The last joint of a wrist gimbal ends in a shaft. Something has to connect that shaft to the link that holds the user's hand, on right and left arms alike.

Datum is the shaft's axis and the front face of its bearing housing. The shaft is 9.98 mm in diameter, reaches 18.5 mm out of the housing, and has a 3 mm cross hole 12 mm out. Its collar ends 2.5 mm out.

The link's end face is 18.5 mm out, 12 mm wide and 16 mm high, centred 34 mm from the axis. It has M3 threads 30 and 38 mm from the axis, 11 mm deep.

A 3 mm stop pin must reach a slot in the housing, 12.2 mm from the axis. It stands 135° from the link's direction, to one side for right hands and to the other for left. A jerk of 70 N acts 150 mm beyond the link's face. 24 a year, and keep it light.

This is a short crank: a round boss on the shaft and an arm out to the link. I mill it from 6061-T6, 16 mm thick, exactly the space between collar and link.

The boss has a 15 mm radius, enough to hold the stop pin's hole at 12.2 mm. There are two such holes, at 135° to either side. Only one gets a pin, so the same piece serves both hands.

The arm is 12 mm wide like the link, and ends 42 mm out, flush with it. Two M3 screws pass through from the housing's side, with their heads sunk 6 mm so that they clear the housing. The jerk gives 10.5 N m at this joint. Sideways, the screws work on a 6 mm lever, so each takes about 0.9 kN, which an M3 screw of class 8.8 holds.

The 10 mm bore slides on with 0.02 mm for retaining compound, and a cross pin secures it.

CAD program (build123d, mm):

```python
"""Hand hub."""

from math import atan2, cos, degrees, radians, sin, tan
from build123d import *

CLEAR = {2.5: 2.9, 3: 3.4, 4: 4.5, 5: 5.5, 6: 6.6, 8: 9}
LEAD = 0.4  # lead-in of bores and shaft ends
PRESS = 0.01  # off a bore that a bearing is pressed into; twice that for stop pins and the hubs' cross pins
F6900 = (10, 22, 6, 25, 1.5)
BLOCK_T = 19
HUB_PIN_D = 3
JOINT_R = 15
JOINT_GAP, HAND_HUB_T = 2.5, 16
HUB_Z = -JOINT_GAP - BLOCK_T / 2
SHAFT_D = F6900[0]
LIMIT_IN = 2.8
LIMIT_D = 3
LIMIT_SET = 5.5
HUB_PIN_SEAT, LIMIT_SEAT = HUB_PIN_D - 2 * PRESS, LIMIT_D - 2 * PRESS
HAND_MID = 45
LEG = 34
LINK_T = 12
LINK_H = 16
Y = Vector(0, 1, 0)
Z = Vector(0, 0, 1)
DOWN = (Align.CENTER, Align.CENTER, Align.MAX)


def polar(r, angle):
    return Vector(r * cos(radians(angle)), r * sin(radians(angle)))


def on(point, way=Z, x=None):
    """A place at point with its z along way."""
    return Location(Plane(Vector(point), x_dir=x, z_dir=way))


def face_at(z, points, way=Z):
    return [on((*tuple(p)[:2], z), way) for p in points]


def hole(spots, d, depth, point=False):
    """Holes that go in against each spot's z; point: they end in the drill's cone."""
    with Locations(*spots):
        Cylinder(d / 2, depth, align=DOWN, mode=Mode.SUBTRACT)
        if point:
            with Locations((0, 0, -depth)):
                Cone(0, d / 2, d / 2 / tan(radians(59)), align=DOWN, mode=Mode.SUBTRACT)


def lead_in(spots, d):
    with Locations(*spots):
        Cone(d / 2 - LEAD, d / 2 + LEAD, 2 * LEAD, align=DOWN, mode=Mode.SUBTRACT)


def seat(d, z0, z1, at=(0, 0)):
    """A through bore with a lead-in at both ends."""
    hole(face_at(z1, [at]), d, z1 - z0)
    lead_in(face_at(z1, [at]) + face_at(z0, [at], -Z), d)


def bar(a, b, width, mode=Mode.ADD):
    a, b = Vector(a), Vector(b)
    with Locations((a + b) / 2):
        SlotCenterToCenter((b - a).length, width, rotation=degrees(atan2((b - a).Y, (b - a).X)), mode=mode)


def corners(sketch, inner=True):
    """The sketch's inside corners, or its outside ones."""
    face, found = sketch.face(), []
    for v in face.vertices():
        filled = sum(face.is_inside(Vector(v) + polar(0.1, a)) for a in range(5, 360, 15))
        if filled > 13 if inner else filled < 11:
            found.append(v)
    return found


def keyhole(r, nose, width=BLOCK_T, tail=None):
    with BuildSketch() as plan:
        Circle(r)
        Rectangle(nose, width, align=(Align.MIN, Align.CENTER))
        if tail is not None:
            bar((0, 0), tail, 14)
        fillet(corners(plan), 5.5)
    return plan.sketch


def hub_bore(r, thick, middle, hands=(-1, 1)):
    """The shaft's bore and cross pin, and a hole for the stop pin of each hand that the hub serves."""
    seat(SHAFT_D, -JOINT_GAP - thick, -JOINT_GAP)
    hole([on((0, r, HUB_Z), Y)], HUB_PIN_SEAT, 2 * r)
    hole(face_at(-JOINT_GAP, [polar(r - LIMIT_IN, s * (180 - middle)) for s in hands]), LIMIT_SEAT, LIMIT_SET + 0.6, point=True)


LEG_SCREWS = (LEG - 4, LEG + 4)

with BuildPart() as part:
    extrude(Pos(0, 0, -JOINT_GAP) * keyhole(JOINT_R, LEG + LINK_H / 2, LINK_T), -HAND_HUB_T)
    hub_bore(JOINT_R, HAND_HUB_T, HAND_MID)
    hole(face_at(-JOINT_GAP, [(x, 0) for x in LEG_SCREWS]), CLEAR[3], HAND_HUB_T)
    hole(face_at(-JOINT_GAP, [(x, 0) for x in LEG_SCREWS]), 6, 6)

result = part.part
```
